- Torsion spring that throws out the release lever of a drop-out fuse when its link melts. The lever may wait armed for years, outdoors, and must then move at once.
- Datum: the lever's pivot axis. The spring sits on an arbor 9.5 mm across and 19.6 mm long.
- The lever's ears are 20.4 mm apart; the lever's back lies 7.5 mm from the axis and is flat for about 18 mm.
- The fixed part offers a face 9 mm from the axis for the other end of the spring.
- The lever turns 155° from rest to armed, which winds the spring up.
- Torque: about 200 N·mm armed, and still a light push at rest, so that the lever doesn't rattle.
- Yearly need: 20,000.

A spring that stays wound for years must be stressed lightly, or it slackens before the link ever melts. That calls for many turns in a small space.

I chose 1.4 mm stainless wire, 12 turns on a mean diameter of 12.8 mm. With 10° of preload at rest it is wound by 165° when armed: 190,000 x 1.4⁴ x 2.88 / (64 x 12.8 x 12) = 214 N·mm. The bending stress is 32 x 214 / (π x 1.4³) = about 800 MPa, roughly half the wire's tensile strength. Six turns would double both torque and stress, and leave almost no margin.

Arming shrinks the coil's inside from 11.4 to about 10.9 mm, still free of the 9.5 mm arbor. It also adds nearly half a turn, so the pitch is 1.5 mm: the small gaps take up that growth. The coil is 19.3 mm long and fits between the ears.

One leg, 8 mm long, bears on the fixed face. The other is 16 mm and stays on the lever's flat back.

The model shows the spring free, as it is to be wound. With the lever at rest, the coil takes up 4,303° from leg to leg. Wound to that shape, both legs would just touch their faces: there would be no preload, and the lever would rattle. So the free spring has 10° less of coil, 4,293°, and is wound up by the difference as it is fitted.

The model, in CadQuery:

```python
"""Flipper spring, free; fitted with the lever at rest, it has 10 degrees more of coil. Z is the lever's pivot axis."""

from math import acos, atan2, cos, degrees, hypot, radians, sin
import cadquery as cq

ANVIL_X = 9
FLIPPER_T = 1.52
FLIPPER_BACK = ANVIL_X - FLIPPER_T
COIL_WIRE, COIL_R, COIL_PITCH, COIL_TURNS, COIL_LEGS = 1.4, 6.4, 1.5, 12, (8, 16)  # legs on the anvil and in the flipper's back
COIL_FROM, COIL_TO = (degrees(atan2(leg, COIL_R) - acos((x - COIL_WIRE / 2) / hypot(leg, COIL_R))) for leg, x in zip(COIL_LEGS, (ANVIL_X, FLIPPER_BACK)))
COIL_PRELOAD = 10  # degrees, with the flipper on its anvil
COIL_ANGLE = 360 * COIL_TURNS - COIL_FROM - COIL_TO - COIL_PRELOAD
COIL_W = COIL_PITCH * COIL_ANGLE / 360


def coil_path():
    coil = cq.Wire.makeHelix(COIL_PITCH, COIL_W, COIL_R, center=cq.Vector(0, 0, -COIL_W / 2))
    start, end = coil.startPoint(), coil.endPoint()
    angle = radians(COIL_ANGLE + 90)
    leg_1 = cq.Edge.makeLine(cq.Vector(COIL_R, -COIL_LEGS[0], -COIL_W / 2), start)
    leg_2 = cq.Edge.makeLine(end, end + cq.Vector(cos(angle), sin(angle), 0) * COIL_LEGS[1])
    return cq.Wire.combine([leg_1, coil, leg_2], tol=1e-5)[0]


path = coil_path()
d = COIL_WIRE

result = (
    cq.Workplane("ZX", origin=(COIL_R, -COIL_LEGS[0], -COIL_W / 2))
    .circle(d / 2)
    .sweep(path, transition="transformed")
)
```
